- Radiates the 5.8 GHz picture of a small quadcopter, pointing down beside the body.
- Datum: the inner end of its solder joint, on the aerial's axis; y right, z up.
- The transmitter's board ends at y -1; only what lies beyond it radiates.
- A plastic side wall stands from y -2 to -3.2. The aerial crosses it level, through a fork 1.0 mm wide that keeps strain off the joint.
- The floor is at z -12.6, and the aerial mustn't touch it.
- It sees landing shocks and an occasional finger.
- 250 needed each year.

A quarter wave at 5.8 GHz is 300 / 5.8 / 4 = 12.9 mm, counted from the board's edge. A straight wire of that length would stick out sideways, so it turns down once it is through the wall.

The wire runs 5 mm out and 9.5 mm down, with a 1.5 mm bend radius. The bend starts at y -3.5, so the wire is still straight where the fork holds it. Along its axis it measures 13.9 mm; less the 1 mm over the board, that leaves 12.9 mm. Its tip ends 3.1 mm above the floor.

Bare copper, 0.6 mm thick, solders directly and can be bent back by hand after a knock. It has 0.2 mm of play on each side in the fork. One square bend on the wire bench makes it.

The part in FreeCAD (millimetres):

```python
"""Video aerial. Bare wire that leaves the transmitter's pad to the left and turns down."""

import FreeCAD as App
import Part
from FreeCAD import Vector

WHIP_D, WHIP_REACH, WHIP_DROP, WHIP_BEND = 0.6, 5, 9.5, 1.5  # a quarter wave at 5.8 GHz beyond the board's edge

bend_start = Vector(0, -(WHIP_REACH - WHIP_BEND), 0)
bend_centre = bend_start + Vector(0, 0, -WHIP_BEND)
bend_end = Vector(0, -WHIP_REACH, -WHIP_BEND)

reach = Part.makeCylinder(WHIP_D / 2, WHIP_REACH - WHIP_BEND, Vector(0, 0, 0), Vector(0, -1, 0))
section = Part.Face(Part.Wire(Part.Circle(bend_start, Vector(0, -1, 0), WHIP_D / 2).toShape()))
bend = section.revolve(bend_centre, Vector(1, 0, 0), 90)
drop = Part.makeCylinder(WHIP_D / 2, WHIP_DROP - WHIP_BEND, bend_end, Vector(0, 0, -1))

aerial = reach.multiFuse([bend, drop]).removeSplitter()

result = aerial
Part.show(result)
```
